A six-rotor drone has flat 3 mm laminate plates stacked one above another. This part holds two of them apart, in the centre bay and under the battery shelf.

- Distance between the plates' facing sides: 40 mm.
- Each plate has a 3.4 mm hole on the part's axis. The plate must come off again from either end.
- The shelf carries 3.8 kg of batteries. A landing at 2.5 g makes that 93 N; assume that one part may take it all.
- The laminate is soft, so keep the pressure that this load puts on it below 10 MPa.
- Outdoor use, with damp air and vibration.
- 600 a year.

The part is a plain spacer, so its length does the work: 40 mm between two faced ends. I turn it from 6061-T6 bar of 5/16 inch (7.94 mm) and leave the bar's own diameter, so only the ends and threads are cut.

The 3.4 mm holes suit M3 screws. Each end has a blind M3 thread, 9 mm deep, which takes screws of up to 12 mm through a 3 mm plate. Two blind holes leave about 19 mm of solid metal in the middle.

At the threads the section is 42 mm², so 93 N gives 2.2 MPa. The end face, inside its 0.3 mm chamfer and around the plate's hole, bears on 33 mm². That puts 2.8 MPa on the laminate, well under the limit.

The part in CadQuery (millimetres):

```python
"""Frame post."""

import cadquery as cq

M3 = 3
M3_CORE = 2.5
M3_CLEAR = 3.4
TAP_DEPTH, TAP_RUNOUT = 6, 0.9  # blind M3
EDGE = 0.3
PLATE_GAP = 40
POST_D, POST_THREAD = 7.94, 9  # 5/16 inch bar


def tapped(depth=TAP_DEPTH):
    """A blind M3 hole, from z = 0 down."""
    drilled = depth + TAP_RUNOUT
    return (
        cq.Workplane("XZ")
        .polyline([
            (0, 0),
            (0, -drilled - 0.3 * M3_CORE),
            (M3_CORE / 2, -drilled),
            (M3_CORE / 2, -depth),
            (M3 / 2, -depth),
            (M3 / 2, 0),
        ])
        .close()
        .revolve(360, (0, 0), (0, 1))
    )


d = POST_D
length = PLATE_GAP
counterbore = 0

post = (
    cq.Workplane("XY")
    .circle(d / 2)
    .extrude(length)
    .edges("%CIRCLE")
    .chamfer(EDGE)
    .cut(tapped(POST_THREAD).translate((0, 0, length - counterbore)))
    .cut(tapped(POST_THREAD).rotate((0, 0, 0), (1, 0, 0), 180))
)
if counterbore:
    post = post.cut(
        cq.Workplane("XY", origin=(0, 0, length)).circle(M3_CLEAR / 2).extrude(-counterbore)
    )

result = post
```
